- Holds a servo motor's two cable receptacles and covers their leads, which turn down into the motor.
- Datum: base on the motor's top pad; x from the middle, y back from the receptacles' face, z up.
- Receptacles at x = ±18.7, z = 19.1: flanges 32.4 square, M3 screws on a 26.2 square entering 3.7 deep, bodies 22 across and 10.5 deep behind the face. Each has a sealing ring 28.2 across, 0.5 thick, squeezed to 0.4.
- Pad: flat to y = 32; blind M3 threads at (0, 4), 7.6 deep, and (±30.3, 26.8), 5.4 deep. Its opening spans x = ±31.6, y = 10 to 28, less its two rear corners, which are cut off at 45°, 13.2 along each side, and leave metal for the rear threads.
- Base gasket 1.0 thick, squeezed to 0.8.
- Height up to 49. Plugs are pushed and turned by hand.
- Metal contact at both joints, for earthing. Dripping water. 10,000 a year.

Eight receptacle screws and one hold-down screw all want the front wall, so I make that 6.8 thick and the other walls about 3. The M3 holes, 6 deep with their points, stay blind and let no water in. The part is die cast in A380, with a slide for the two receptacle holes; base, front face, recesses and threads are machined.

The middle screw runs down inside the front wall, between the receptacles. An M3 × 40 gets 6 of thread, and its head stands 1 above the top.

The rear corners are cut off in plan, and a 3 mm foot fills each. Their screws are then reached from above, within the 71.2 × 32 base. The back slopes down from the 35.4 top, since the leads turn down there.

Gasket recesses, 0.8 deep in the base and 0.4 round the receptacles, leave bare metal to seat on.

The part in CadQuery (millimetres):

```python
"""Connector hood."""

import math
import cadquery as cq

STOCK = 0.5  # machining stock on the castings
GATE_STOCK = 0.8  # stock on their parting faces, which takes the gate
DRAFT = 1.5  # outside, degrees
CORE_DRAFT = 2.5  # inside, degrees
LONG_DRAFT = 1  # on the hood's deep walls
THREADS = {2.5: 0.45, 3: 0.5, 4: 0.7, 5: 0.8, 6: 1}  # pitch by diameter
MOUTH = 0.2  # countersink of a tapped hole
DRILL_POINT = 140
M3_CLEAR = 3.4
FLANGE = 89
PAD_TOP = 45.7
GASKET_FITTED = 0.8
HOOD_HALF = 35.6
HOOD_L = 32
HOOD_H = 35.4
HOOD_R = 4
HOOD_WALL = 3
HOOD_FLAT, HOOD_BACK_H, HOOD_CORNER, FOOT_T, FOOT_R, HOOD_LAND = 17, 20.8, 15.5, 3, 2, 1.5
HOOD_FRONT_T = 6.8  # holds the well screw and the receptacles' blind threads
WELL_SCREW = (0, 4)
SCREW_WELL_D = 7
SCREW_WELL_DEPTH = 1.4
WELL_NOTCH_W = 5
FOOT_SCREWS = [(side * 30.3, 26.8) for side in (1, -1)]
SOCKET_X, SOCKET_Z, SOCKET_HOLE, SOCKET_THREAD_L = 18.7, 64.8, 22.6, 4.5
SOCKET_SCREWS = 26.2
SOCKET_GASKET_FITTED = 0.4
SOCKET_RECESS_D = 28.6


def lean(length, angle):
    return length * math.tan(math.radians(angle))


def drill_depth(thread, length):
    return length + 2 * THREADS[thread]


def tapped_hole(thread, length):
    """A blind thread from z = 0 down, with its countersink and its tap drill's point."""
    core, deep = (thread - THREADS[thread]) / 2, drill_depth(thread, length)
    section = [
        (0, 0),
        (thread / 2 + MOUTH, 0),
        (thread / 2, -MOUTH),
        (thread / 2, -length),
        (core, -length),
        (core, -deep),
        (0, -deep - lean(core, 90 - DRILL_POINT / 2)),
    ]
    return cq.Workplane("XZ").polyline(section).close().revolve(360, (0, 0, 0), (0, 1, 0))


def hood_plan(inset, front):
    corner = HOOD_CORNER - inset * (2 - math.sqrt(2))
    half, back = HOOD_HALF - inset, HOOD_L - inset
    return [(-half, front), (half, front), (half, back - corner), (half - corner, back), (corner - half, back), (-half, back - corner)]


def hood_form(radius):
    """The hood's outer body (radius HOOD_R) or the room in it: a flat top, a sloped back and two cut corners, with blended edges."""
    slope = math.atan2(HOOD_H - HOOD_BACK_H, HOOD_L - HOOD_FLAT)
    top, knee, low = HOOD_H - HOOD_R, HOOD_FLAT - HOOD_R * math.tan(slope / 2), -2 * HOOD_R
    profile = (
        cq.Workplane("YZ")
        .polyline([(2 * low, low), (knee + (top - low) / math.tan(slope), low), (knee, top), (2 * low, top)])
        .close()
        .extrude(FLANGE, both=True)
    )
    core = (
        cq.Workplane("XY", origin=(0, 0, low))
        .polyline(hood_plan(HOOD_R - lean(-low, LONG_DRAFT), low))
        .close()
        .extrude(HOOD_H - low, taper=LONG_DRAFT)
        .intersect(profile)
    )
    return core.union(core.solids().shell(radius))


def hood_front_wall():
    """What the front wall leaves free, in plan."""
    wall = HOOD_HALF - HOOD_WALL - 0.1
    points = [(-wall, HOOD_FRONT_T), (wall, HOOD_FRONT_T), (wall, 2 * HOOD_L), (-wall, 2 * HOOD_L)]
    return cq.Sketch().polygon(points + points[:1]).vertices("<Y").fillet(1.5).reset()


SOCKETS = [(side * SOCKET_X, SOCKET_Z - PAD_TOP) for side in (-1, 1)]  # power, feedback
SOCKET_CORNERS = [(x * SOCKET_SCREWS / 2, y * SOCKET_SCREWS / 2) for x in (-1, 1) for y in (-1, 1)]
SOCKET_HOLES = [(x + dx, z + dz) for x, z in SOCKETS for dx, dz in SOCKET_CORNERS]


def hood_room():
    front_wall = (
        cq.Workplane("XY", origin=(0, 0, -GATE_STOCK))
        .placeSketch(hood_front_wall())
        .extrude(HOOD_H, taper=LONG_DRAFT)
    )
    return hood_form(HOOD_R - HOOD_WALL).intersect(front_wall)


def hood_recess():
    """The room for the gasket, in plan: the base keeps a land along its front, and one under each foot."""
    diagonal, front, back = HOOD_HALF + HOOD_L - HOOD_CORNER + STOCK, HOOD_LAND, HOOD_L + HOOD_R
    return [(side * (diagonal - y), y) for side, y in ((-1, front), (1, front), (1, back), (-1, back))]


# feet in the cut corners
feet = (
    cq.Workplane("XY", origin=(0, (HOOD_FLAT + HOOD_L) / 2 - FOOT_R, -GATE_STOCK))
    .placeSketch(
        cq.Sketch()
        .rect(2 * HOOD_HALF - 0.2, HOOD_L - HOOD_FLAT + 2 * FOOT_R - 0.2)
        .vertices()
        .fillet(FOOT_R)
        .reset()
    )
    .extrude(FOOT_T + GATE_STOCK, taper=2 * DRAFT)
)

# base at z = 0, face for the receptacles at y = 0
hood = (
    hood_form(HOOD_R)
    .union(feet)
    .intersect(cq.Workplane("XY").box(2 * FLANGE, FLANGE, FLANGE, centered=(True, False, False)))
    .cut(hood_room())
)

for x, z in SOCKETS:
    hood = hood.cut(
        cq.Workplane(
            obj=cq.Solid.makeCone(
                SOCKET_HOLE / 2 + lean(HOOD_FRONT_T + 2, 2 * CORE_DRAFT),
                SOCKET_HOLE / 2,
                HOOD_FRONT_T + 2,
                pnt=cq.Vector(x, -STOCK, z),
                dir=cq.Vector(0, 1, 0),
            )
        )
    )

# well for the middle screw, open to the front
well = cq.Workplane(
    obj=cq.Solid.makeCone(
        SCREW_WELL_D / 2,
        SCREW_WELL_D / 2 - lean(SCREW_WELL_DEPTH, 2 * CORE_DRAFT),
        SCREW_WELL_DEPTH,
        pnt=cq.Vector(*WELL_SCREW, HOOD_H),
        dir=cq.Vector(0, 0, -1),
    )
)
notch = (
    cq.Workplane("YX", origin=(0, 0, HOOD_H))
    .rect(2 * WELL_SCREW[1], WELL_NOTCH_W)
    .extrude(SCREW_WELL_DEPTH, taper=2 * CORE_DRAFT)
)
hood = hood.cut(well.union(notch))

hood = hood.cut(cq.Workplane("XY").polyline(hood_recess()).close().extrude(GASKET_FITTED))
hood = hood.copyWorkplane(cq.Workplane("XZ")).pushPoints(SOCKETS).hole(SOCKET_RECESS_D, SOCKET_GASKET_FITTED)

thread = tapped_hole(3, SOCKET_THREAD_L).val()
hood = hood.cut(cq.Workplane("XZ").pushPoints(SOCKET_HOLES).eachpoint(lambda loc: thread.moved(loc), True))

hood = (
    hood.copyWorkplane(cq.Workplane("XY", origin=(0, 0, HOOD_H)))
    .pushPoints([WELL_SCREW])
    .hole(M3_CLEAR)
    .copyWorkplane(cq.Workplane("XY", origin=(0, 0, FOOT_T)))
    .pushPoints(FOOT_SCREWS)
    .hole(M3_CLEAR, FOOT_T)
)

result = hood
```
